- Keeps two flat parts of a camera drone 21 mm apart, face to face, and joins them.
- Used in three places: under a circuit board, between the two plates of the camera's roll yoke, and above a small hanging battery shelf.
- An M3 screw comes through each flat part, square to it and on one common axis. Depending on the place, it reaches 5 to 6.4 mm past the face.
- Each screw is tightened to 0.5 N m and pulls about 830 N.
- Vibration in flight; dry.
- Ten per aircraft, 2,000 a year.

This is a round post with a thread at each end, turned from 6 mm aluminium bar. The bar's own surface is the outside, so the lathe only faces, drills, taps and parts off.

The length is 21 mm. Each end is tapped M3 for 9 mm, which takes the longest screw, at 6.4 mm, with 2.6 mm to spare. The 2.5 mm tapping hole runs right through, so there is no blind bottom to collect chips, and 3 mm in the middle stays unthreaded.

Six millimetres leaves 1.5 mm of wall outside the thread. The screw's 830 N on that 21 mm² ring is 39 MPa, far below what 6061-T6 bears. A 0.3 mm chamfer takes the burr off both outer edges, so the ends sit flat on the plates.

The part in OpenSCAD (millimetres):

```openscad
// Short spacer.

$fn = 96;

M3 = 3;
PITCH = 0.5;  // M3
LEAD_IN = 0.3;
SPACER_D = 6;
SPACER_THREAD = 9;
SHORT_SPACER = 21;
eps = 0.01;

module step(diameter, start, end) {
    translate([0, 0, start])
        cylinder(d = diameter, h = end - start);
}

// A cylinder on the base with both rims chamfered.
module chamfered_cylinder(diameter, height, chamfer) {
    r = diameter / 2;
    rotate_extrude()
        polygon([
            [0, 0],
            [r - chamfer, 0],
            [r, chamfer],
            [r, height - chamfer],
            [r - chamfer, height],
            [0, height]
        ]);
}

module spacer(length, thread) {
    difference() {
        chamfered_cylinder(SPACER_D, length, LEAD_IN);
        step(M3 - PITCH, -eps, length + eps);
        step(M3, -eps, thread);
        step(M3, length - thread, length + eps);
    }
}

spacer(SHORT_SPACER, SPACER_THREAD);
```
